A kitchen machine is started with the palms. This is the cap on the right-hand switch, which sits in an open corner of the machine's arm. We need 500 a year.

Take the switch's axis and the floor of the corner as datum.

- The switch has a knurled 8 mm stem that ends 24.5 mm above the floor, with a 0.2 mm chamfer, and moves down 2 mm. Its bezel is 22 mm across and 2 mm high.
- Walls stand 19 mm inboard and 21 mm behind the axis. The cap may reach 23 mm outboard and 28 mm forward.
- Blows of 150 N come from above; hands reach in from the front and the outside.
- It must stay on without play and be easy to wipe.

A palm needs a broad, rounded cap, and its curved shape at 500 a year justifies a mould. I choose ABS with a 2.5 mm wall. The cap is 29.5 mm high and rounds off toward the front and the outside, where the hand comes from. It stays 1 mm off the inboard wall and 1.5 mm off the rear one.

The skirt ends 6.5 mm above the floor, so 4.5 mm remain at full travel, clear of the bezel.

Inside, a 12.5 mm boss takes the stem. Its core hole is moulded at 7.3 mm with draft, then drilled to 7.9 mm so that it grips the knurl evenly over 16 mm, two stem diameters. The drilling stops at the stem's end and leaves a shoulder. A 150 N blow lands there on about 10 mm², or roughly 14 MPa, which ABS stands.

CAD program (build123d, mm):

```python
"""Button right, in the machine's coordinates: the switch's axis is at x = 159, y = 26 and the floor of the corner at z = 115; x runs outboard, y to the rear."""

import functools
import math
from build123d import *

WIDTH = 362
ARM_OUT = WIDTH / 2
DRAFT = 0.7
NOTCH_X = 140
NOTCH_Y = 47
BUTTON_AT = (159, 26)
BUTTON_LOW = 121.5
BUTTON_TOP = 151
BUTTON_WALL = 2.5
BUTTON_BORE = 7.9
BUTTON_ROWS = [(0, -0.8, 0, 5), (0.25, 0, 0.3, 5), (0.5, 2.2, 1, 5.5), (0.72, 6, 2.8, 6), (0.88, 11, 5.6, 6.5), (0.96, 15.5, 8.5, 7), (1, 20, 12, 7)]  # rise, front, outside, corner


def level(z):
    return Plane.XY.offset(z)


def outline(*corners):
    """A closed sketch through corners (u, v) or (u, v, radius)."""
    runs = []
    for k, corner in enumerate(corners):
        here, radius = Vector(*corner[:2]), corner[2] if len(corner) > 2 else 0
        if radius <= 0:
            runs.append([here])
            continue
        back, on = ((Vector(*corners[n % len(corners)][:2]) - here).normalized() for n in (k - 1, k + 1))
        half = math.acos(back.dot(on)) / 2
        reach = radius / math.tan(half)
        runs.append([here + back * reach, here + (back + on).normalized() * (radius / math.sin(half) - radius), here + on * reach])
    edges = []
    for run, following in zip(runs, runs[1:] + runs[:1]):
        if len(run) == 3:
            edges.append(Edge.make_three_point_arc(*run))
        if (following[0] - run[-1]).length > 1e-6:
            edges.append(Edge.make_line(run[-1], following[0]))
    face = Face(Wire(edges))
    return face if face.normal_at().Z > 0 else -face


def disc(centre, d):
    return Face(Wire.make_circle(d / 2, Plane(origin=(*centre, 0))))


def pad(plane, sketch, depth, taper=0, mode=Mode.ADD):
    """Extrudes a sketch or several from the plane; with a taper it narrows as it goes."""
    faces = [plane * (f if depth > 0 else -f) for f in (sketch if isinstance(sketch, list) else [sketch])]
    return extrude(faces, amount=abs(depth), dir=plane.z_dir * math.copysign(1, depth), taper=taper, mode=mode)


def pocket(plane, sketch, depth, taper=0):
    return pad(plane, sketch, depth, taper, Mode.SUBTRACT)


def holes(plane, centres, d, depth):
    return pocket(plane, [disc(c, d) for c in centres], depth)


@functools.cache
def button_body(i):
    x0, x1, y1 = NOTCH_X + 1 + i, ARM_OUT - 0.5 - i, NOTCH_Y - 1.5 - i
    with BuildPart() as body:
        sections = []
        for rise, nose, cheek, corner in BUTTON_ROWS:  # it rounds off toward the front and the outside
            z = BUTTON_LOW + rise * (BUTTON_TOP - BUTTON_LOW - i) - 0.5 * bool(i) * (1 - rise)
            tuck = 0.8 * rise + 2 * rise**8
            sections.append(level(z) * outline((x0 + tuck, nose + i * (1 - rise**4), 5 - i), (x1 - cheek, nose + i * (1 - rise**4), corner - i), (x1 - cheek, y1 - tuck, 11 - i), (x0 + tuck, y1 - tuck, 5 - i)))
        loft(sections)
    return body.part


@functools.cache
def button_moulding():
    with BuildPart() as cap:
        add(button_body(0))
        add(button_body(BUTTON_WALL), mode=Mode.SUBTRACT)
        pad(level(BUTTON_TOP - 2.2), disc(BUTTON_AT, 12.5), BUTTON_LOW + 2 - BUTTON_TOP + 2.2, DRAFT)
        pocket(level(BUTTON_LOW), disc(BUTTON_AT, 7.3), 26, 1)
    return cap.part


@functools.cache
def make_button_right():
    with BuildPart() as cap:
        add(button_moulding())
        holes(level(BUTTON_LOW), [BUTTON_AT], BUTTON_BORE, 18)  # grips the switch's knurled stem over two diameters
    return cap.part


result = make_button_right()
```
